- An operator turns this by hand to raise and lower a cutting torch during the cut.
- It fits a steel shaft end, Ø7.98 and 18 mm long, and is held by a 3 mm cross pin 11 mm from the shaft's shoulder. The shoulder stands 1 mm outside the face of the torch holder.
- One turn moves the torch 43 mm. Turning takes about 0.24 N·m.
- Height has to be set to about 1 mm, with gloves on.
- Fingers need at least 20 mm between the grip and the holder's face.
- Heat and spatter from the flame below.
- Quantity: five a year.

One turn moves the torch a long way, so fine setting has to come from the diameter. At Ø45 the rim travels 141 mm a turn, and 1 mm of torch height is 3.3 mm at the fingers. The effort is 0.24/0.0225 = 11 N, easy in gloves.

The grip is a 9 mm thick disc with 1.5 mm chamfers. A Ø14 neck, 23 mm long, carries it out to 24 mm from the holder's face, which leaves room for fingers.

It is turned in one piece from 6061 aluminium, which is light on the end of a small shaft and stands the heat better than a plastic knob. The 8 mm bore is 21 mm deep, so the 18 mm shaft end never bottoms and the neck seats on the shoulder. A 3 mm hole across the neck takes the pin.

The part in CadQuery (millimetres):

```python
"""Torch knob."""

import cadquery as cq

TORCH_STUB_D = 8
KNOB_D, KNOB_T, KNOB_X, KNOB_HUB_D, KNOB_HUB_L, KNOB_PIN_X = 45, 9, 27, 14, 23, 38
KNOB_L = KNOB_HUB_L + KNOB_T
HUB_EDGE, KNOB_EDGE = 0.5, 1.5
BORE_DEPTH = 21
BORE_TIP = 0.3 * (TORCH_STUB_D - 0.2)  # drilled 0.2 under size, then reamed
PIN_D = 3

# Hub and knob, half section (r, z)
knob = (
    cq.Workplane("XZ")
    .polyline([
        (0, 0),
        (KNOB_HUB_D / 2 - HUB_EDGE, 0),
        (KNOB_HUB_D / 2, HUB_EDGE),
        (KNOB_HUB_D / 2, KNOB_HUB_L),
        (KNOB_D / 2 - KNOB_EDGE, KNOB_HUB_L),
        (KNOB_D / 2, KNOB_HUB_L + KNOB_EDGE),
        (KNOB_D / 2, KNOB_L - KNOB_EDGE),
        (KNOB_D / 2 - KNOB_EDGE, KNOB_L),
        (0, KNOB_L),
    ])
    .close()
    .revolve(360, (0, 0), (0, 1))
)

# Reamed bore with its drill point
bore = (
    cq.Workplane("XZ")
    .polyline([
        (0, 0),
        (TORCH_STUB_D / 2, 0),
        (TORCH_STUB_D / 2, BORE_DEPTH),
        (0, BORE_DEPTH + BORE_TIP),
    ])
    .close()
    .revolve(360, (0, 0), (0, 1))
)

# Pin hole across the hub
pin_hole = (
    cq.Workplane("YZ", origin=(0, 0, KNOB_PIN_X - KNOB_X))
    .circle(PIN_D / 2)
    .extrude(KNOB_HUB_D, both=True)
)

result = knob.cut(bore).cut(pin_hole)
```
